A chair's leg rest is raised by an actuator under the seat. Two of these levers, one on each side of the actuator's eye, pass its thrust to the leg rest's cross tube. They also anchor a gas spring that holds the footboard.

With the leg rest level, measure from the cross tube's centre, x towards the feet and z up:
- Cross tube: 30 x 30 mm box section.
- Actuator pin, 10 mm: x 19, z -82.
- Gas spring's bolt, M8: x 72, z 0.

Loads, shared by the pair: 6 kN from the actuator, roughly along x when level, and 1 kN pull from the spring. The levers are fixed to the tube for good. The chair is built 600 times a year, so 1,200 levers are needed.

Both jobs fit in one flat piece, laser cut from 6 mm S355. One arm reaches down to the actuator, the other forward to the spring.

The downward arm is the loaded one. Each lever takes 3 kN at 67 mm below the tube's underside: 201 Nm. There the plate is 46 mm wide, with a section modulus of 2,116 mm³, and sees 95 MPa.

The plate cradles the tube on three sides: its underside, most of its front face and a short lip behind. This locates the lever in the jig and gives long welds around the corner where the moment enters. The lip has 0.6 mm of room, so the tube drops in.

The pin's hole is reamed to 10.2 mm; its centre lies 15 mm from the front and lower edges, one and a half pin diameters. The spring's hole is 8.4 mm. The two levers are welded on a common pin, which keeps their holes in line.

CAD program (CadQuery, mm):

```python
"""Crank. The cross tube's centre is at x 80, z -23 here, not at the origin."""

import cadquery as cq

PLATE = 6
THICK = 8
SLIM_TUBE = (30, 30, 2)
DEPTH = SLIM_TUBE[1]  # of the seat, back and leg frames
PIN_HOLE = 10.2
LEG_Z = -8
LEG_FRAME_Z = LEG_Z - DEPTH / 2
LEG_CROSS_X = 80
LEG_RAIL_X = LEG_CROSS_X + DEPTH / 2
LEG_EYE = (99, -105)  # the actuator's pin
FOOT_X = 467
FOOT_TRAVEL = 160
GAS_STROKE, GAS_TUBE, GAS_HEAD = 165, (22, 231), (22, 20, 48)
GAS_JOINT = 30
GAS_LENGTH = GAS_TUBE[1] + GAS_STROKE + 5 + GAS_HEAD[2]
GAS_EYE = GAS_LENGTH - 8
GAS_X = FOOT_X - THICK / 2 - GAS_JOINT  # the tube's closed end
SPRING_EYE = (GAS_X + FOOT_TRAVEL - GAS_EYE, LEG_FRAME_Z)
SPRING_HOLE = 8.4
CRANK = [(56, -26, 4), (64.4, -26), (64.4, -38), (LEG_RAIL_X, -38), (LEG_RAIL_X, -12), (SPRING_EYE[0] + 11, -12, 8), (SPRING_EYE[0] + 11, -34, 8), (101, -34, 8),
         (114, -85, 30), (114, -120, 12), (82, -120, 12), (56, -50, 10)]


def plate(points, *holes, thickness=PLATE):
    """An upright steel plate; a hole is (diameter, points)."""
    body = cq.Workplane("XZ").polyline([p[:2] for p in points]).close().extrude(thickness / 2, both=True)
    for x, z, *radius in points:
        if radius:
            body = body.edges("|Y").edges(cq.selectors.NearestToPointSelector((x, 0, z))).fillet(radius[0])
    for d, centres in holes:
        body = body.cut(cq.Workplane("XZ").pushPoints(centres).circle(d / 2).extrude(thickness, both=True))
    return body


result = plate(CRANK, (PIN_HOLE, [LEG_EYE]), (SPRING_HOLE, [SPRING_EYE]))
```
